To hold a robot's wrist level, a rod links two pivots 650 mm apart and carries up to 2.5 kN in push or pull. At the first pivot it takes a 17 mm pin, and the force acts 38 mm beside the rod's middle plane; at the second it houses a bearing pair 40 mm across and 24 mm long, with a seal and a cap, and both ends have 34 mm between their side faces. A 40 mm buffer crosses the rod's path: at worst its centre comes 159 mm along from the first pivot and 15 mm below the straight line between the pivots. The lug that stops it there reaches in to the rod's middle plane, and its corner comes 12 mm above that line, 191 mm along. The rod moves with the arm, so weight counts, and 300 are made a year.

The buffer's top comes 5 mm above the straight line and the lug's corner 12 mm, so a straight rod would hit both. This one is bowed 44 mm upward, and its 37 mm wide bar clears the buffer by 20 mm and the lug by nearly 14 mm.

The bow and the sideways offset both bend the bar, so it has an I-section: 24 mm thick, with a 7 mm deep groove in each side and a cross rib at mid length. At 2.5 kN the bow adds 110 N m in the rod's plane and the offset at most 95 N m across it. Together that makes about 90 MPa, against some 165 MPa yield for A356 in temper T6.

A sand casting gives this shape with little machining. The mould parts on the middle plane, so both halves are alike. The eyes are 62 mm across, one reamed for the pin and the other bored for the bearings.

CAD program (CadQuery, mm):

```python
"""Front rod. X runs from the first pivot to the second, Y up. The middle plane lies at Z = 112; the cap and the first pivot's force are on its +Z side."""

import math
import cadquery as cq

FOREARM = 650
EYE = 34
ROD_IN = 95
ROD_OUT = ROD_IN + EYE
DRAFT = 1.5  # of the castings
LEAD = 0.5
PITCH = {3: 0.5}
CLEARANCE = {4: 4.5}
DRILL_POINT = 118


def polar(radius, angle, centre=(0, 0)):
    return (centre[0] + radius * math.cos(math.radians(angle)), centre[1] + radius * math.sin(math.radians(angle)))


def ring(radius, count, first=0, centre=(0, 0)):
    return tuple(polar(radius, first + k * 360 / count, centre) for k in range(count))


def turned(*profile):
    """A solid of revolution about Z through (radius, z)."""
    return cq.Workplane("XZ").polyline(profile).close().revolve(360, (0, 0, 0), (0, 1, 0))


def outline(*corners):
    """A sketch through corners (x, y, radius), anticlockwise."""
    points = [c[:2] for c in corners]
    sketch = cq.Sketch().polygon([*points, points[0]])
    for x, y, *r in corners:
        if r:
            sketch = sketch.reset().vertices(cq.selectors.NearestToPointSelector((x, y, 0))).fillet(r[0])
    return sketch.reset()


def drafted(sketch, height, edge, angle):
    """The sketch drawn up to a height with draft; edge: the radius round its upper end."""
    return cq.Workplane("XY").placeSketch(sketch).extrude(height, taper=angle).faces(">Z").edges().fillet(edge)


def boss(at, radius, low, high):
    """A round boss with draft, on the parting at its low end."""
    lean = math.tan(math.radians(DRAFT))
    return turned((0, low), (radius, low), (radius - (high - low) * lean, high), (0, high)).translate((*at, 0))


SEAT_TIGHT = 0.02
PIVOT_SEAL = 4
CONE_BACK = 4.5

# a pair of bearings, two 30203
BEARING = (17, 40, 28.5)  # bore, outside, width over the cones
CUPS = 24  # width over the cups
LIP = 37  # bore behind the cups; a seal lies in it
SCREW_CIRCLE = 47  # of the cap
SCREW, SCREW_DEEP = 3, 8

WRIST_AT = (FOREARM, 0)
ROD_PARTING = ROD_IN + EYE / 2
ROD_EYE, ROD_WIDE, ROD_BEND = 31, 37, 76
ROD_GROOVE, ROD_GROOVE_DEEP, ROD_RIB = 22, 7, 14
FRONT_ROD = (FOREARM, 44, 24)


def bearing_eye(at):
    """The seat for the cups, the lip behind them, and from the other side the seal's lead-in."""
    middle = EYE - CONE_BACK - BEARING[2] / 2  # from the cap's face down to the middle of the pair
    shoulder = ROD_OUT - middle - CUPS / 2
    seat, lip = (BEARING[1] - SEAT_TIGHT) / 2, LIP / 2
    return turned(
        (0, ROD_IN),
        (lip + LEAD, ROD_IN),
        (lip, ROD_IN + LEAD),
        (lip, shoulder),
        (seat, shoulder),
        (seat, ROD_OUT - LEAD),
        (seat + LEAD, ROD_OUT),
        (0, ROD_OUT),
    ).translate((*at, 0))


def cap_thread(at):
    r, pitch = SCREW / 2, PITCH[SCREW]
    core, deep = round(SCREW - pitch + 0.01, 1) / 2, SCREW_DEEP + 2.5 * pitch
    point = core / math.tan(math.radians(DRILL_POINT / 2))
    return turned(
        (0, 0.1), (r, 0.1), (r, -SCREW_DEEP), (core, -SCREW_DEEP), (core, -deep), (0, -deep - point)
    ).translate((*at, ROD_OUT))


def pin_hole():
    r = BEARING[0] / 2
    return turned(
        (0, ROD_IN), (r + LEAD, ROD_IN), (r, ROD_IN + LEAD), (r, ROD_OUT - LEAD), (r + LEAD, ROD_OUT), (0, ROD_OUT)
    )


def rod_tooling(length, bow, thick):
    # tooling holes in the web
    at = [(x, bow) for k in (ROD_BEND + 10, length / 2 - ROD_RIB - 4) for x in (k, length - k)]
    return (
        cq.Workplane("XY", origin=(0, 0, ROD_PARTING))
        .pushPoints(at)
        .circle(CLEARANCE[4] / 2)
        .extrude(thick / 2, both=True)
    )


def rod_form(length, bow, thick):
    slant = math.degrees(math.atan2(bow, ROD_BEND))

    def start(along, side):
        return polar(side, slant + 90, polar(along, slant))

    def bend(side):
        return (ROD_BEND - side * math.tan(math.radians(slant / 2)), bow + side)

    def far(x, y, *r):
        return (length - x, y, *r)

    w, g, clear, middle = ROD_WIDE / 2, ROD_GROOVE / 2, ROD_EYE + 12, (length - ROD_RIB) / 2
    bar = [start(0, w), start(0, -w), (*bend(-w), 30), far(*bend(-w), 30), far(*start(0, -w)), far(*start(0, w)), far(*bend(w), 50), (*bend(w), 50)]
    groove = [(*start(clear, g), 6), (*start(clear, -g), 6), (*bend(-g), 36), (middle, bow - g, 6), (middle, bow + g, 6), (*bend(g), 44)]
    high = ROD_PARTING + thick / 2

    def seam(edge):
        """Where a boss meets the bar, above the parting."""
        box = edge.BoundingBox()
        at_boss = box.xmax < ROD_EYE + 1 or box.xmin > length - ROD_EYE - 1
        return at_boss and ROD_PARTING + 0.1 < box.zmax < ROD_OUT - 0.5

    form = drafted(outline(*bar), thick / 2, 2.5, 3).translate((0, 0, ROD_PARTING))
    bosses = boss((0, 0), ROD_EYE, ROD_PARTING, ROD_OUT).add(boss((length, 0), ROD_EYE, ROD_PARTING, ROD_OUT))
    form = form.union(bosses).edges().filter(seam).fillet(ROD_OUT - high - 1)
    for corners in (groove, [far(*c) for c in groove[::-1]]):
        form = form.cut(drafted(outline(*corners), ROD_GROOVE_DEEP, 2, 15).mirror("XY").translate((0, 0, high)))
    return form.mirror("XY", (0, 0, ROD_PARTING), union=True)


rod = rod_form(*FRONT_ROD).cut(bearing_eye(WRIST_AT))
for at in ring(SCREW_CIRCLE / 2, 4, 45, WRIST_AT):
    rod = rod.cut(cap_thread(at))
rod = rod.cut(pin_hole()).cut(rod_tooling(*FRONT_ROD))

result = rod
```
